- Grips the ground for a tracked robot and keeps its belt between the wheels.
- Datum: middle of the belt, on its outer face. The belt is 110 wide and 8 thick, with cleats every 52 mm.
- The belt has two holes per cleat, 11 across by 13 along, at ±23.3.
- A steel core, 3 thick, lies inside: a bar 4 to 12 above the belt, and two horns 8 wide that reach 17 below its outer face.
- Under the belt, the wheels' inner faces are at ±29 and their carrier ends at ±15. A drum leaves 10 mm of depth there.
- Load: skidding round pushes about 800 N sideways on each track, over some ten cleats.
- Step edges, heat near fires, oil, water.
- 1040 a year.

Chloroprene stands oil, weather and warmth, and bonds to belting. With over a thousand a year, a mould pays, and the steel core is moulded in.

The tread is 100 long and 15 high. It is 18 wide at the belt and 13 at the top, so it leaves the mould easily. The narrow foot keeps 34 mm of each pitch free to bend round the wheels.

Two lugs pass through the belt and stand 8 mm proud below it. Each is 11 wide, with its outer side at 28.8, just inside the wheels at 29. The drum's 10 mm of depth leaves 2 mm below their rubber, but only 1 mm below the core's steel tips, which reach 9 mm below the belt.

Sideways force bends a lug, which is why the horns run through it, with 1.5 mm of rubber at their sides. Their tips stick out by 1 mm, and the mould holds the core by them.

CAD program (FreeCAD, mm):

```python
"""Cleat."""

import math

import FreeCAD as App
import Part
from FreeCAD import Vector


def both(value, middle=0):
    return middle - value, middle + value


BELT_T = 8
CLEAT_HEIGHT = 15
CLEAT_LENGTH = 100
CLEAT_BASE = 18
CLEAT_TOP = 13
LUG = (12, 11)
LUG_PROUD = 8
CORE_T = 3
WHEEL_IN = 29
LUG_X = WHEEL_IN - LUG[1] / 2 - 0.2

XY = App.Placement()
XZ = App.Placement(Vector(), App.Rotation(Vector(1, 0, 0), 90))
YZ = App.Placement(Vector(), App.Rotation(Vector(1, 1, 1), 120))


def outline(*corners):
    """A face through corners (x, y) or (x, y, radius)."""
    points, arcs = [Vector(c[0], c[1], 0) for c in corners], []
    for k, here in enumerate(points):
        radius = corners[k][2] if len(corners[k]) > 2 else 0
        arc = [here] * 3
        if radius:
            back = (points[k - 1] - here).normalize()
            on = (points[(k + 1) % len(points)] - here).normalize()
            half = back.getAngle(on) / 2
            arc = [
                here + back * (radius / math.tan(half)),
                here + (back + on).normalize() * (radius / math.sin(half) - radius),
                here + on * (radius / math.tan(half)),
            ]
        arcs.append(arc)

    edges = []
    for (start, middle, end), following in zip(arcs, arcs[1:] + arcs[:1]):
        if start.distanceToPoint(end) > 1e-6:
            edges.append(Part.Arc(start, middle, end).toShape())
        if end.distanceToPoint(following[0]) > 1e-6:
            edges.append(Part.makeLine(end, following[0]))
    return Part.Face(Part.Wire(edges))


def rectangle(x0, x1, y0, y1, radius=0):
    return outline((x0, y0, radius), (x1, y0, radius), (x1, y1, radius), (x0, y1, radius))


def centred(half_x, half_y, radius=0):
    return rectangle(-half_x, half_x, -half_y, half_y, radius)


def slab(face, start, end, on=XY):
    solid = face.translated(Vector(0, 0, start)).extrude(Vector(0, 0, end - start))
    return solid.transformed(on.toMatrix())


def cleat_body(base, slope):
    half, top = CLEAT_LENGTH / 2, (base + CLEAT_TOP - CLEAT_BASE) / 2
    section = outline((-base / 2, 0), (base / 2, 0), (top, CLEAT_HEIGHT, 4), (-top, CLEAT_HEIGHT, 4))
    side = outline((-half, 0), (half, 0), (half - slope, CLEAT_HEIGHT, slope + 1), (slope - half, CLEAT_HEIGHT, slope + 1))
    body = slab(section, -half, half, XZ).common(slab(side, -base, base, YZ))
    lug = slab(centred(LUG[0] / 2, LUG[1] / 2, 4), -BELT_T - LUG_PROUD, 0)
    lugs = [lug.translated(Vector(0, y, 0)) for y in both(LUG_X)]
    return body.multiFuse(lugs).removeSplitter()


def core_outline():
    """A bar in the cleat with a horn in each lug; the horns' tips stand in the mould."""
    (inner, outer), tip = both(LUG[1] / 2 - 1.5, LUG_X), -BELT_T - LUG_PROUD - 1
    half = [(inner, 4, 3), (inner, tip, 0), (outer, tip, 0), (outer, 12, 4)]
    return outline(*half, *[(-y, z, r) for y, z, r in half[::-1]])


cleat = cleat_body(CLEAT_BASE, 5)
cleat = cleat.cut(slab(core_outline(), -CORE_T / 2, CORE_T / 2, YZ))

result = cleat
Part.show(result)
```
